A mainspring's ratchet must drive a clock's great wheel through a small pawl, and a clockmaker must be able to lift that pawl by hand to let the spring down. It turns on a 3.4 mm pin, 13.5 mm from the wheel's axis, with 1.7 mm between the wheel's face and the pin's head. The ratchet is 1.5 mm thick and has 14 teeth with radial faces from 7.3 to 9 mm radius. The tooth that holds stands 52° round from the pin. A 0.8 mm spring wire presses the pawl inward from outside, about 12.5 mm from the axis. A guard disc of 20 mm radius covers the work, 2.4 mm off the wheel's face. The mainspring gives up to 1.3 N·m, and 40,000 are needed a year.

The holding tooth pushes with 1300/8.2, about 160 N. With the pin 52° round, this push runs along a line about 8.2 mm from the wheel's axis, and the pin lies 8.3 mm out in the same direction. The force therefore passes almost through the pin, and the click works as a strut with next to no turning moment.

The nose is flat and radial to match the tooth, and stops 0.05 mm short of the ratchet's root. The outer side has a straight back for the spring wire to slide on.

Beyond the pin a tail runs on to 19.4 mm from the axis, still under the guard. Pressed inward, it lifts the nose out.

I blank it from 1.5 mm hard brass, which leaves 0.2 mm under the pin's head. The punched hole is 3.6 mm, free on its pin, in a boss of 6.2 mm that keeps 1.3 mm of wall.

CAD program (FreeCAD, mm):

```python
"""Click. Its tail, beyond the pin, is pressed in to let the mainspring down.

The origin is on the pin's axis, at the click's face toward the great wheel; the wheel's axis is at x = -13.5, y = 0.
"""

from math import cos, radians, sin
import FreeCAD as App
import Part
from FreeCAD import Vector


def polar(r, angle):
    return Vector(r * cos(radians(angle)), r * sin(radians(angle)), 0)


CLICK_HOLE = 3.6
GREAT_T = 1.5
RATCHET_ROOT = 7.3
CLICK_R = 13.5
CLICK_ANGLE = -52
CLICK_BACK = 12.5
CLICK_HEEL = 1

pivot = polar(CLICK_R, -CLICK_ANGLE)
corners = [(RATCHET_ROOT + 0.05, 0), (CLICK_BACK - 1, 0), (CLICK_BACK, CLICK_HEEL), (CLICK_BACK, 6), (11, pivot.y), (8.4, 17.5), (6.1, 17), (6.5, 8.8), (8.6, 3.2)]
points = [Vector(x, y, 0) - pivot for x, y in corners]
outline = Part.Face(Part.makePolygon(points + points[:1])).extrude(Vector(0, 0, GREAT_T))
outline.rotate(Vector(0, 0, 0), Vector(0, 0, 1), CLICK_ANGLE)

# Turned so that the cylinder's seam lies inside the outline
boss = Part.makeCylinder(3.1, GREAT_T)
boss.rotate(Vector(0, 0, 0), Vector(0, 0, 1), 90 + CLICK_ANGLE)

result = boss.fuse(outline).cut(Part.makeCylinder(CLICK_HOLE / 2, GREAT_T)).removeSplitter()
Part.show(result)
```
